- The still half of a rotary joint that brings 350 A, shielding gas and a wire liner into a welding torch, which turns round it endlessly at up to 600 degrees/s.
- Positions from its rear end. Cable coupler: M12 × 1 socket, 10.5 mm deep.
- Two bearings, 12 × 21 × 5 mm, rear faces at 12.5 and 32.5 mm. Only their inner rings may touch.
- Three canted-coil contact rings (coil 2.7 mm, 200 A each) at 20.7, 25 and 29.3 mm. They run in a silvered track of 21.05 mm bore and want about 15% of squeeze.
- An O-ring of 1.5 mm cord at 42.5 mm seals in an 11 mm bore.
- The 4.5 mm liner runs through with gas round it, and must be clamped on the axis at 49.5 mm.
- The part must be held from the front while the coupler is tightened.
- Quantity: 1,500 a year.

Copper, because all 350 A squeeze past the thread's relief, a ring of 49 mm² between 10.6 and 7.1 mm. That is 7 A/mm², acceptable over 1.5 mm of length. It is turned from bar and silver plated for the contacts. Thread and bearing seats are masked, since 0.025 mm of silver a side would take the seats to 12.06 mm, too tight for the bearings.

Between the bearings stands a drum of 20.4 mm with three grooves. Their root of 16.4 mm leaves the 2.7 mm coils 2.3 mm of room once both sides are plated, which is the 15% asked for. Each ring then carries 117 A. Small shoulders of 14.4 mm at the drum's ends touch the bearings' inner rings only.

The bearing seats are 12.01 mm, a light press. The nose, at 10.9 mm, carries the O-ring in a groove of 8.6 mm root, squeezed by a fifth.

Two opposed M3 screws in the nose clamp the liner and keep it central. The front bore is broached for a 6 mm hexagon key, which holds the rotor against the coupler's torque. The corners of the hexagon also add room for gas.

CAD program (build123d, mm):

```python
"""Swivel rotor."""

import math
from typing import NamedTuple
from build123d import *

class Round(float):
    """A corner's radius in a profile, where a plain number is a chamfer."""


class Drilled(NamedTuple):
    """A hole: its mouth is sunk to `sink`; with a pitch it is tapped to its depth. It ends in a point, flat, or through."""
    d: float
    depth: float
    sink: float = 0
    pitch: float = 0
    end: str = "point"
    reamed: bool = False

    @property
    def core(self):
        return self.d - self.pitch

    @property
    def core_depth(self):
        return self.depth + 2 * self.pitch


def sin(angle):
    return math.sin(math.radians(angle))


def cos(angle):
    return math.cos(math.radians(angle))


def tan(angle):
    return math.tan(math.radians(angle))


def polar(radius, angle):
    return radius * cos(angle), radius * sin(angle)


TOP = 90
BOTTOM = 270
DRILL_POINT = 118
SEAL_GROOVE = 2.1
ROTOR_X = 8.5
LINER_SCREW_X = 58
BEARING_BORE = 12
BEARING_W = 5
BEARING_XS = (21, 41)
CONTACT_GROOVE = 3
ROTOR_CONTACT_XS = (29.2, 33.5, 37.8)
ROTOR_SEAL_X = 51
ROTOR_L = 52.5
ROTOR_THREAD_D = 12
ROTOR_THREAD_L = 10.5
ROTOR_KEY = 6.05
BEARING_SEAT = BEARING_BORE + 0.01  # k5
DRUM_REAR, DRUM_FRONT = BEARING_XS[0] + BEARING_W - ROTOR_X, BEARING_XS[1] - ROTOR_X
ROTOR_RELIEF = (ROTOR_THREAD_L, 1.5, 10.6)
ROTOR_OUTSIDE = [(ROTOR_THREAD_D, 0, 0.7), (ROTOR_THREAD_D, ROTOR_THREAD_L), (BEARING_SEAT, sum(ROTOR_RELIEF[:2])), (BEARING_SEAT, DRUM_REAR), (14.4, DRUM_REAR), (14.4, DRUM_REAR + 0.6),
                 (20.4, DRUM_REAR + 0.6, 0.3), (20.4, DRUM_FRONT - 0.6, 0.3), (14.4, DRUM_FRONT - 0.6), (14.4, DRUM_FRONT), (BEARING_SEAT, DRUM_FRONT),
                 (BEARING_SEAT, DRUM_FRONT + 5.3, 0.3), (10.9, DRUM_FRONT + 5.3), (10.9, ROTOR_L, 0.6)]
ROTOR_BORE = [(7.1, 0), (7.1, 36.5), (6.1, 36.8), (6.1, ROTOR_L, 0.3)]
ROTOR_GROOVES = [(x - ROTOR_X - CONTACT_GROOVE / 2, CONTACT_GROOVE, 16.4) for x in ROTOR_CONTACT_XS]
ROTOR_SEAL_GROOVE = (ROTOR_SEAL_X - ROTOR_X - SEAL_GROOVE / 2, SEAL_GROOVE, 8.6)
LINER_SCREW_ANGLES = (TOP, BOTTOM)
LINER_SCREW_HOLE = Drilled(3, 3.8, pitch=0.5, end="through")


def half_section(outside, bore=None):
    """The sketch that a round piece is revolved from; without a bore it is solid."""
    corners = outside + (bore or [(0, outside[0][1]), (0, outside[-1][1])])[::-1]
    with BuildSketch() as half:
        Polygon(*[(d / 2, z) for d, z, *_ in corners], align=None)
        for d, z, edge in [corner for corner in corners if len(corner) == 3]:
            (fillet if isinstance(edge, Round) else chamfer)(half.vertices().sort_by_distance((d / 2, z, 0))[0], edge)
    return Plane.XZ * half.sketch


def cut_grooves(*grooves, inside=False):
    for z, width, root in grooves:
        low, high = (0, root) if inside else (root, root + 12)
        revolve(half_section([(high, z), (high, z + width)], [(low, z), (low, z + width)]), Axis.Z, mode=Mode.SUBTRACT)


def cut_holes(hole, places):
    """Drills the hole along -z of each place."""
    depth = hole.depth if hole.end == "through" else hole.core_depth
    above = 0.1
    wall = [(hole.sink + 2 * above, above), (hole.d, -(hole.sink - hole.d) / 2)] if hole.sink else [(hole.d, above)]
    wall += [(hole.d, -hole.depth)] + [(hole.core, -hole.depth), (hole.core, -depth)] * (depth > hole.depth)
    tip = depth + (hole.end == "point") * hole.core / 2 / tan(DRILL_POINT / 2)
    with BuildPart(mode=Mode.PRIVATE) as drill:
        revolve(half_section(wall, [(0, above), (0, -tip)]), Axis.Z)
    with Locations(*places):
        add(drill.part, mode=Mode.SUBTRACT)


def radial(angle, radius, z):
    """A place on a round piece: its z points outward, its x along the piece."""
    return Plane((*polar(radius, angle), z), x_dir=(0, 0, 1), z_dir=(*polar(1, angle), 0)).location


LINER_SCREW_PLACES = [radial(a, ROTOR_OUTSIDE[-1][0] / 2, LINER_SCREW_X - ROTOR_X) for a in LINER_SCREW_ANGLES]

with BuildPart() as rotor:
    revolve(half_section(ROTOR_OUTSIDE, ROTOR_BORE), Axis.Z)
    cut_grooves(ROTOR_RELIEF, ROTOR_SEAL_GROOVE, *ROTOR_GROOVES)
    with BuildSketch():  # a long key, put in from the front, holds it while the coupler is tightened
        RegularPolygon(ROTOR_KEY / 2, 6, major_radius=False)
    extrude(amount=ROTOR_L, mode=Mode.SUBTRACT)
    cut_holes(LINER_SCREW_HOLE, LINER_SCREW_PLACES)

result = rotor.part
```
